We need the outer wall of a machine cabinet, 300 a year, to enclose a frame whose base plate is 572 × 502 mm with 31 mm corners. Heights run from the wall's lower edge. A cover plate of 580 × 510 mm with 35 mm corners is welded on at 358. A recessed screen panel 384 mm wide fills the front between 137 and 319. At the rear, an electrical plate 444 mm wide and 258 mm high stands at 14, can be lifted 6 mm, and must come out whole; a 500 × 286 mm door covers that way. The rear also takes a 22 mm isolator and an M16 cable gland, both at 324, and a clinched M5 stud at 332 that earths the wall. Drives inside give off heat, and loose screws fall outside.

The wall carries little, so 1.5 mm DC01 is enough. It is one strip, punched flat and then rolled at four 35 mm corners, which avoids corner welds on visible faces.

Punching suits it because the same machine forms the louvres: 28 on each side, 50 mm long, in four columns and seven rows. Their hoods open downward, so a falling screw slides past.

The rear opening is 464 × 266 mm, from 18 to 284. That leaves 10 mm on each side of the electrical plate, and a low sill that it is lifted over. The strip's ends meet in the middle of the rear, where this opening removes most of the seam; only 18 mm below and 74 mm above remain to weld. Six holes beside the opening take clinch nuts for the door, since 1.5 mm sheet is too thin for threads.

The model, in CadQuery:

```python
"""Cabinet shell. Here z runs from the floor; the wall's lower edge lies at z = 86."""

import cadquery as cq

SHEET = 1.5
SEAM = 0.4  # root gap of a rolled band
CABINET = (580, 510, 35)  # width, depth, corner radius
CABINET_Z, DECK_Z = 86, 444
WALL_Y = CABINET[1] / 2
LOUVRE = (50, 11, 5)  # length, width, height; the punch gives the hood straight ends
LOUVRE_PITCH, LOUVRE_COUNT, LOUVRE_Z = (85, 33), (4, 7), 270
RECESS_W = 384
RECESS_Z = (223, 405)
BUTTON_HOLE = 22.3  # IEC 60947-5-1, 22 mm
DOOR_OPENING = (464, 266)
DOOR_Z = 237
DOOR_SCREWS = [(x, y) for x in (-241, 241) for y in (-120, 0, 120)]
CLINCH_HOLE = 5.4
ISOLATOR_AT, GLAND_AT, WALL_STUD_AT = (-60, 410), (-170, 410), (-212, 418)  # x, z on the rear wall
GLAND_HOLE, STUD_D = 16.2, 5


def wall(y):
    """A workplane on the front or rear wall, with x across and z up."""
    return cq.Workplane("XZ", origin=(0, y, 0))


def holes(points, diameter):
    """The cutters for round holes in the rear wall."""
    return wall(WALL_Y).pushPoints(points).circle(diameter / 2).extrude(2 * SHEET, both=True)


def band(size, z, height, thickness=SHEET):
    """A rolled band, with its seam at the rear."""
    width, depth, radius = size
    seam = cq.Workplane(origin=(0, depth / 2, z)).box(SEAM, 4 * thickness, height, centered=(True, True, False))
    return (
        cq.Workplane(origin=(0, 0, z))
        .box(width, depth, height, centered=(True, True, False))
        .edges("|Z")
        .fillet(radius)
        .faces("|Z")
        .shell(-thickness)
        .cut(seam)
    )


def louvre():
    """The hood of one louvre, open toward -y."""
    length, width, height = LOUVRE
    ends = (
        cq.Workplane("XZ")
        .polyline([(-length / 2, 0), (length / 2, 0), (length / 2 - height, height), (height - length / 2, height)])
        .close()
        .extrude(width, both=True)
    )
    return (
        cq.Workplane("YZ")
        .polyline([(-width / 2, 0), (width / 2, 0), (-width / 2, height)])
        .close()
        .extrude(length / 2, both=True)
        .intersect(ends)
    )


hood = louvre().solids().val()
sides = [cq.Plane((s * CABINET[0] / 2, 0, LOUVRE_Z), (0, s, 0), (s, 0, 0)) for s in (1, -1)]


def louvres(side, offset=0):
    """The hoods of one side wall."""
    return (
        cq.Workplane(side)
        .workplane(offset=offset)
        .rarray(*LOUVRE_PITCH, *LOUVRE_COUNT)
        .eachpoint(lambda loc: hood.moved(loc), useLocalCoordinates=True)
    )


piece = band(CABINET, CABINET_Z, DECK_Z - CABINET_Z)
for side in sides:
    piece = piece.union(louvres(side))
for side in sides:
    piece = piece.cut(louvres(side, -SHEET))

piece = piece.cut(
    wall(-WALL_Y).center(0, sum(RECESS_Z) / 2).box(RECESS_W, RECESS_Z[1] - RECESS_Z[0], 4 * SHEET)
)
piece = piece.cut(wall(WALL_Y).center(0, DOOR_Z).box(*DOOR_OPENING, 4 * SHEET))
piece = piece.cut(holes([(x, DOOR_Z + z) for x, z in DOOR_SCREWS], CLINCH_HOLE))
for place, diameter in ((ISOLATOR_AT, BUTTON_HOLE), (GLAND_AT, GLAND_HOLE), (WALL_STUD_AT, STUD_D)):
    piece = piece.cut(holes([place], diameter))

result = piece
```
